- The rotating output of a hip drive: it holds three planet gears and turns the leg's lever.
- Quantity: two per exoskeleton, 600 a year.
- Datum: the lever's seating face, on the axis; heights go up from it.
- Lever: a 30.05 mm pilot rim, 2 mm high.
- Output bearing: bore 30 mm, from 2.0 to 7.0 mm, with a 0.2 mm shim above it. The inner ring must be clamped.
- Planets: 18 mm across the tips, centres on an 11 mm radius, 120° apart. With washers they fill 8.5 to 17.5 mm. They turn on 4 mm pins.
- Sun shaft: its tip runs in a 3 × 7 × 3 mm bearing, from 5.5 to 8.5 mm.
- A cap seats at 17.5 mm and supports the pins' far ends.
- Fixed ring teeth surround it at 19 mm radius.
- Loads: 15 N m peak, reversing at every step, and 5.3 N m of tilt.
- Greased, warm, inside a housing.

Each pin passes 15,000 / (3 × 11) = 455 N to the lever. I turn and mill the carrier from 7075-T6, which is light and strong enough for this.

A 30 mm spigot passes through the bearing into the lever's pilot. The 35 mm body above it bears on the shim, so drawing the lever up clamps the inner ring. The body runs 1.5 mm inside the ring teeth.

Three 19.2 mm pockets give the planets 0.6 mm of radial room and leave three posts between them. The posts carry the cap on M2.5 screws at 14 mm radius. The metal between screw hole and pocket is 1.9 mm there.

The pins are pressed into 8.5 mm of solid floor and run on into the lever, so they carry torque in shear. Six M3 screws, on the pins' own 11 mm radius, hold the lever. All three pin holes are reamed to 3.98 mm H7 in one set-up, within 0.016 mm, so that the planets share the load and the pins enter cap and lever.

CAD program (OpenSCAD, mm):

```openscad
// Planet carrier. The lever's seating face, from which the brief counts heights, lies at z = 8.5.

$fn = 96;
eps = 0.01;

MODULE = 0.5;
PLANET_TEETH = 34;
RING_TEETH = 78;
ORBIT = MODULE * (RING_TEETH - PLANET_TEETH) / 2;
PLANET_ANGLES = [90, 210, 330];
POST_ANGLES = [30, 150, 270];
LEVER_SCREW_ANGLES = [for (a = POST_ANGLES, d = [-20, 20]) a + d];
PLATE_Z = 8.5;
OUT_BORE = 30;
OUT_W = 5;
OUT_Z = 10.5;
SHIM_T = 0.2;
NIP = 0.02;
OUT_TOP = OUT_Z + OUT_W + SHIM_T - NIP;
GEAR_Z = 17;
GEAR_TOP = 26;
PIN_D = 4;
CARRIER_D = 35;
POST_CLEAR = 9.6;
POST_SCREW_R = 14;
POST_THREAD = 6;
POST_DRILLED = 7.5;
TIP_BEARING = [3, 7, 3];
PRESS = 0.02;
SEAT = 0.006;

SUN_Z = GEAR_Z - TIP_BEARING[2];

// (radius, z) corners of the half section.
PLANET_CARRIER = [
    [2.8, PLATE_Z],
    [OUT_BORE / 2 - 0.4, PLATE_Z],
    [(OUT_BORE + SEAT) / 2, PLATE_Z + 0.4],
    [(OUT_BORE + SEAT) / 2, OUT_TOP],
    [CARRIER_D / 2, OUT_TOP],
    [CARRIER_D / 2, GEAR_TOP],
    [9.5, GEAR_TOP],
    [9.5, GEAR_Z],
    [TIP_BEARING[1] / 2 + 0.3, GEAR_Z],
    [(TIP_BEARING[1] - SEAT) / 2, GEAR_Z - 0.3],
    [(TIP_BEARING[1] - SEAT) / 2, SUN_Z],
    [2.8, SUN_Z],
];

module holes(r, angles, d, z0, z1) {
    for (a = angles)
        rotate([0, 0, a])
            translate([r, 0, z0])
                cylinder(d = d, h = z1 - z0);
}

difference() {
    rotate_extrude() polygon(PLANET_CARRIER);
    holes(ORBIT, PLANET_ANGLES, 2 * POST_CLEAR, GEAR_Z, GEAR_TOP + eps);
    holes(ORBIT, PLANET_ANGLES, PIN_D - PRESS, PLATE_Z - eps, GEAR_Z + eps);
    holes(ORBIT, LEVER_SCREW_ANGLES, 3, PLATE_Z - eps, GEAR_Z + eps);
    holes(POST_SCREW_R, POST_ANGLES, 2.5, GEAR_TOP - POST_THREAD, GEAR_TOP + eps);
    holes(POST_SCREW_R, POST_ANGLES, 2.05, GEAR_TOP - POST_DRILLED, GEAR_TOP + eps);
}
```
